The rear cover of a laser's tube bay needs something to lock onto and shut against. One bracket should do both and hold the safety switch; 200 a year.

From the cabinet's lower front left corner: the bay's shelf is at z = 425, and the bracket is welded to it. The shut cover's rear wall has its inner face at y = 988.8, from z = 442 up. Its key lock turns about x = 665, z = 500. Locked, a cam 16 wide points down and reaches 45 mm, with its rear face at y = 966.8; unlocked, it lies level.

The switch snaps into a 28 x 12 mm hole, needs 28 mm behind it, and is pressed when the cover stands 2 mm from its face. Rubber bumpers, 10 across and 2 high, take the closing knock. Keep the switch within 150 mm of the lock. The locked cover may be pulled with 100 N.

Cam and cover meet the bracket on two planes about 20 mm apart, so a strip of 1.2 mm steel, folded to a Z as seen from above, gives one leg to each. It is 45 mm high, laser cut, bent twice and welded along its lower edge.

The step also stiffens it, but not enough where the cam pulls. A 100 N pull at the top, 45 mm up, would put 375 MPa into a flat strip 50 wide. With the middles of the legs 18 mm apart, the section as a whole sees only a few MPa. But the cam pulls on the keeper leg 25 mm to the side of the step: if the step carries it all, 100 N x 25 mm on a leg 45 high and 1.2 thick makes about 230 MPa, and DC01 sheet may yield from 140. Alone, the leg could stay bent after such a pull. So a steel plate 3 mm thick, 48 wide and 45 high lies against the keeper leg's face towards the cover, clear of the bend, and is welded to the leg and to the shelf; it takes the whole pull at 63 MPa.

The keeper leg is 50 wide, centred on the lock, and stands 0.5 mm behind the cam's face. It ends at z = 470: the locked cam overlaps it by 15 mm, and the level cam passes 22 mm above.

The other leg has its face at y = 986.8, 2 mm from the cover. It holds the switch at x = 750, z = 456, with room for a bumper 35 mm to each side, so the cover lands squarely on both.

The model, in CadQuery:

```python
"""Cover stop."""

import cadquery as cq

SKIN = 1.2
DEPTH = 990
GAP = 2
SILL_H = 22
BUMPER_H = GAP
BAY_Z = 425
CAM_DEPTH = SILL_H + SKIN
COVER_LOCK = (665, 500)
KEEPER_PLATE = (48, 3)
GUARD_HOLE = (28, 12)
COVER_GUARD = (750, 456)
COVER_STOP_Y = DEPTH - SKIN - BUMPER_H
COVER_BUMPERS = [(COVER_GUARD[0] + u, COVER_GUARD[1]) for u in (-35, 35)]


def make_cover_stop():
    """The tube cover's cam turns in behind one leg; the other carries its bumpers and its guard switch."""
    left, web = COVER_LOCK[0] - 25, COVER_LOCK[0] + 25
    right = COVER_BUMPERS[1][0] + 15
    keeper = DEPTH - CAM_DEPTH + 0.5 + SKIN
    height = COVER_GUARD[1] + 14 - BAY_Z
    middle = BAY_Z + height / 2

    def corners(*points):
        first, second = [cq.selectors.NearestToPointSelector((x, y, middle)) for x, y in points]
        return first + second

    stop = (
        cq.Workplane("XY", origin=(0, 0, BAY_Z))
        .polyline([
            (left, keeper - SKIN),
            (web + SKIN, keeper - SKIN),
            (web + SKIN, COVER_STOP_Y - SKIN),
            (right, COVER_STOP_Y - SKIN),
            (right, COVER_STOP_Y),
            (web, COVER_STOP_Y),
            (web, keeper),
            (left, keeper),
        ])
        .close()
        .extrude(height)
        .edges(corners((web, keeper), (web + SKIN, COVER_STOP_Y - SKIN)))
        .fillet(SKIN)
        .edges(corners((web + SKIN, keeper - SKIN), (web, COVER_STOP_Y)))
        .fillet(2 * SKIN)
    )
    guard_hole = (
        cq.Workplane("XZ", origin=(COVER_GUARD[0], COVER_STOP_Y, COVER_GUARD[1]))
        .rect(*GUARD_HOLE)
        .extrude(SKIN)
        .edges("|Y")
        .fillet(1)
    )
    # welded to leg and shelf; takes the cam's pull
    keeper_plate = cq.Workplane("XY", origin=(left, keeper, BAY_Z)).box(*KEEPER_PLATE, height, centered=False)
    return stop.cut(guard_hole).union(keeper_plate)


result = make_cover_stop()
```
